In each digit of a robot hand, one servo swings the next one sideways, and this bracket connects them. Put the origin on the first servo's output axis, Z along it, midway between its horn and idler. Those discs are 20.5 mm across with outer faces at Z ±19, an 8 mm boss, and eight M2 threads 2 deep on a 16 circle. The boss can't be removed, so the bracket has to go on from the side.

The second servo's flat side lies at X 21.25, with M2.5 threads at Y ±6 and Z -7.5 and 16.5. The first servo's nose corners sweep a radius of 17 as the joint turns up to 45° each way. Stall torque is 3.0 N m. Sixty a year are needed, for indoor use.

Stall torque passes through small screws in thin walls, so I mill the bracket from 6061 aluminium. It is a fork whose cheeks lie 38.1 apart inside, 0.05 clear of each disc, with bevelled edges to lead it on. Slots 8.4 wide, open at the back, let it slide over the bosses.

Five countersunk M2 screws a side fit round each slot. On the horn side they see 3.0 / (5 x 0.008) = 75 N each. The cheeks are 2.15 thick, so an M2 x 4 goes 1.8 into a thread of 2.

The web is 2.5 thick with its inner face at X 18.75, which clears the sweeping corners by 1.75. The inside corners have a 5 radius. That radius would lift the upper screw heads off the web, so windows in the cheeks cut it away there. A 14 x 14 window lightens the web.

The model, in CadQuery:

```python
"""Knuckle. A fork on a root servo; its web carries the first flexion servo, square to it."""

import math
import cadquery as cq

KNUCKLE_REACH, KNUCKLE_DROP = 35.5, 11.5  # from a root axis to the first flexion axis
SERVO_W = 28.5
SIDE_X = (-4, -28)
SIDE_Z = 6
HORN_FACE = 19
HORN_PCD = 16
M2_CLEAR = 2.2
M2_SINK = 4.5
M25_CLEAR = 2.7
CHEEK_T, FORK_SLOT = 2.2, 8.4  # an M2 x 4 goes 1.8 into the horn
FORK_ANGLES = (-90, -45, 0, 45, 90)
WEB_T, KNUCKLE_HALF, KNUCKLE_HALF_HORN, KNUCKLE_BACK, KNUCKLE_FILLET = 2.5, 14, 10.8, 3.4, 5
WEB_OUT = KNUCKLE_REACH - SERVO_W / 2
WEB_IN = WEB_OUT - WEB_T
KNUCKLE_TOP = HORN_FACE + CHEEK_T
FORK_INSIDE = HORN_FACE + 0.05  # slips over horn and idler
FORK_LEAD_IN = 0.5
CHEEK_WINDOW_X, CHEEK_WINDOW_HALF, CHEEK_HUB, CHEEK_WINDOW_DEPTH = 11.3, 10.4, 12.3, 7.5
WEB_HOLES = [(y, -KNUCKLE_DROP - x) for x in SIDE_X for y in (-SIDE_Z, SIDE_Z)]
WEB_WINDOW, WEB_WINDOW_Z = (14, 14), 4.5


def polar(radius, angle):
    return radius * math.cos(math.radians(angle)), radius * math.sin(math.radians(angle))


FORK_HOLES = [polar(HORN_PCD / 2, angle) for angle in FORK_ANGLES]


def knuckle_block():
    """A cheek whose open slot slips over the boss of a horn, at full height."""
    half = [(-KNUCKLE_BACK, KNUCKLE_HALF_HORN), (14, KNUCKLE_HALF), (WEB_OUT, KNUCKLE_HALF)]
    return (
        cq.Workplane("XY", origin=(0, 0, -KNUCKLE_TOP))
        .polyline([(x, -y) for x, y in half] + half[::-1])
        .close()
        .extrude(2 * KNUCKLE_TOP)
        .edges("|Z").edges("<<X[1]").fillet(20)
        .edges("|Z").edges("<X").fillet(2)
        .edges("|Z").edges(">X").fillet(0.5)
        .pushPoints([(-FORK_SLOT, 0)])
        .slot2D(3 * FORK_SLOT, FORK_SLOT)
        .extrude(2 * KNUCKLE_TOP, combine="cut")
        .edges("|Z")
        .filter(lambda e: abs(e.Center().x + KNUCKLE_BACK) < 0.01 and abs(e.Center().y) < FORK_SLOT / 2 + 0.01)
        .fillet(1.5)
    )


def cheek_window(plane):
    hub_y = math.sqrt(CHEEK_HUB**2 - CHEEK_WINDOW_X**2)
    return (
        cq.Workplane(plane)
        .moveTo(CHEEK_WINDOW_X, hub_y)
        .threePointArc((CHEEK_HUB, 0), (CHEEK_WINDOW_X, -hub_y))
        .lineTo(CHEEK_WINDOW_X, -CHEEK_WINDOW_HALF)
        .lineTo(WEB_IN, -CHEEK_WINDOW_HALF)
        .lineTo(WEB_IN, CHEEK_WINDOW_HALF)
        .lineTo(CHEEK_WINDOW_X, CHEEK_WINDOW_HALF)
        .close()
        .extrude(-CHEEK_WINDOW_DEPTH)
        .edges("|Z").filter(lambda e: abs(e.Center().y) > CHEEK_WINDOW_HALF - 0.01).fillet(2.2)
        .edges("|Z").filter(lambda e: abs(e.Center().y) < CHEEK_WINDOW_HALF - 3).fillet(3)
    )


inside = (
    cq.Workplane("XY")
    .box(2 * WEB_IN, 2 * (KNUCKLE_HALF + 1), 2 * FORK_INSIDE)
    .edges("|Y")
    .fillet(KNUCKLE_FILLET)
)
lead_in = (
    cq.Workplane("XZ", origin=(0, KNUCKLE_HALF + 1, 0))
    .pushPoints([(-KNUCKLE_BACK, -FORK_INSIDE), (-KNUCKLE_BACK, FORK_INSIDE)])
    .polygon(4, 2 * FORK_LEAD_IN)
    .extrude(2 * (KNUCKLE_HALF + 1))
)
knuckle = knuckle_block().cut(inside).cut(lead_in)

for side in (1, -1):
    face = cq.Plane(origin=(0, 0, side * KNUCKLE_TOP), xDir=(1, 0, 0), normal=(0, 0, side))
    knuckle = (
        knuckle.cut(cheek_window(face))
        .copyWorkplane(cq.Workplane(face))
        .pushPoints(FORK_HOLES)
        .cskHole(M2_CLEAR, M2_SINK, 90, depth=CHEEK_T)
    )

web_window = (
    cq.Workplane("XY")
    .box(WEB_T, *WEB_WINDOW)
    .edges("|X")
    .fillet(3.5)
    .translate((WEB_IN + WEB_T / 2, 0, WEB_WINDOW_Z))
)
knuckle = (
    knuckle.cut(web_window)
    .copyWorkplane(cq.Workplane("YZ", origin=(WEB_OUT, 0, 0)))
    .pushPoints(WEB_HOLES)
    .hole(M25_CLEAR, WEB_T)
)

result = knuckle
```
